One motor closes both fingers of a robot gripper through this worm, which lies between two toothed sectors.

Datum: the plane through the sectors' axles; minus is toward the motor.
- Sectors: module 1, 48 teeth, 20° flanks, axles 30 mm to either side.
- Motor shaft: 4 mm, reaching to −16 mm, with a flat on its last 8 mm; 0.7 N m rated, more for short peaks.
- Radial bearings: 6 mm bore from −33.7 to −28.7; 4 mm bore from +23.6 to +27.6.
- Thrust bearings, 6 mm bore: from −26.3 to −21.8, and from +18.8 to +23.3.
- End play: 0.05 mm.
- Finger torque: up to 9 N m at each sector, closing or opening.
- It should resist being driven back by the fingers.
- Runs in grease, 0 to 45 °C.
- 500 a year.

Each sector's teeth act at a radius of 24 mm, so 9 N m gives 375 N, and both sectors push the worm with 750 N along its axis. Shoulders at −21.75 and +18.8 mm pass this to the thrust bearings. The sideways forces of the two sectors largely cancel.

The centre distance leaves a pitch radius of 6 mm. One thread then has a lead angle of 4.8°, low enough to resist back-driving in most conditions. The thread is 18 mm long; the teeth touch within about 3 mm of its middle, so its chamfered ends carry nothing.

The worm is turned from C45 steel, then hardened and polished, as it slides under load. The journals are ground for their bearings.

The motor shaft enters a 4 mm bore. An M3 set screw in the 11 mm hub, at −19 mm, bears on its flat. The torque enters there, so the thin-walled journal round the bore doesn't carry it.

The model, in CadQuery:

```python
"""Gripper worm, along z. The brief's datum, the plane through the sectors' axles, lies at z = 86; the motor is toward lower z."""

from math import hypot, pi, radians, tan
import cadquery as cq

TIGHT = 0.004
CRANK_PIVOT = (30, 86)
MODULE = 1
WORM_R = 6
WORM_L = 18
BLOCK_Z = (50, 61)
PALM_Z = (108, 120)
THRUST_T = 4.5
THRUST_SEAT = 1.3
WORM_HUB = 5.5
END_PLAY, MOTOR_PILOT, WORM_NECK = 0.05, (6.5, 2), 7
WORM_BEARING_Z, WORM_SHOULDER = BLOCK_Z[0] + MOTOR_PILOT[1] + 0.3, BLOCK_Z[1] - THRUST_SEAT + THRUST_T + END_PLAY
WORM_END = PALM_Z[0] + THRUST_SEAT + 4.3
MOTOR_SHAFT = 20
WORM_SCREW = BLOCK_Z[1] + 6


def chamfered(profile):
    """Corners (r, z); a third number is that corner's chamfer."""
    out = []
    for before, (r, z, *size), after in zip(profile[-1:] + profile, profile, profile[1:] + profile[:1]):
        for a, b, *_ in (before, after) if size else ():
            share = size[0] / hypot(a - r, b - z)
            out.append((r + (a - r) * share, z + (b - z) * share))
        if not size:
            out.append((r, z))
    return out


def half_section(profile):
    return cq.Workplane("XZ").polyline(chamfered(profile)).close()


def worm_profile():
    z0, z1, tip = CRANK_PIVOT[1] - WORM_L / 2, CRANK_PIVOT[1] + WORM_L / 2, WORM_R + MODULE
    top, bore, seat = WORM_BEARING_Z, BLOCK_Z[0] + MOTOR_SHAFT + 1, PALM_Z[0] + THRUST_SEAT
    return [(0, bore + 2.1), (1.9, bore + 1), (1.9, bore), (2, bore), (2, top), (3 + TIGHT, top, 0.3), (3 + TIGHT, WORM_SHOULDER),
            (WORM_HUB, WORM_SHOULDER, 0.3), (WORM_HUB, z0 - WORM_NECK), (4.5, z0 - WORM_NECK), (4.5, z0), (tip, z0, 1), (tip, z1, 1), (4.5, z1), (4.5, seat - THRUST_T),
            (3 + TIGHT, seat - THRUST_T), (3 + TIGHT, seat, 0.3), (2 + TIGHT / 2, seat), (2 + TIGHT / 2, WORM_END, 0.3), (0, WORM_END)]


def worm_groove():
    """Root radius and width, and the height at which the groove crosses +x next to the sectors' centres."""
    return WORM_R - 1.25 * MODULE, MODULE * (pi / 2 - 2.5 * tan(radians(20))), CRANK_PIVOT[1]


lead, (root, width, middle) = pi * MODULE, worm_groove()
z, flank = middle - 4 * lead, 2.5 * tan(radians(20))
path = cq.Wire.makeHelix(lead, lead, WORM_R, center=cq.Vector(0, 0, z))
groove = [(root, z - width / 2), (root + 2.5, z - width / 2 - flank), (root + 2.5, z + width / 2 + flank), (root, z + width / 2)]
turn = half_section(groove).sweep(path, isFrenet=True)

part = half_section(worm_profile()).revolve(360, (0, 0, 0), (0, 1, 0))
for k in range(8):
    part = part.cut(turn.translate((0, 0, k * lead)))
part = part.cut(cq.Workplane("XZ", origin=(0, 0, WORM_SCREW)).circle(3 / 2).extrude(-(WORM_HUB + 1)))

result = part
```
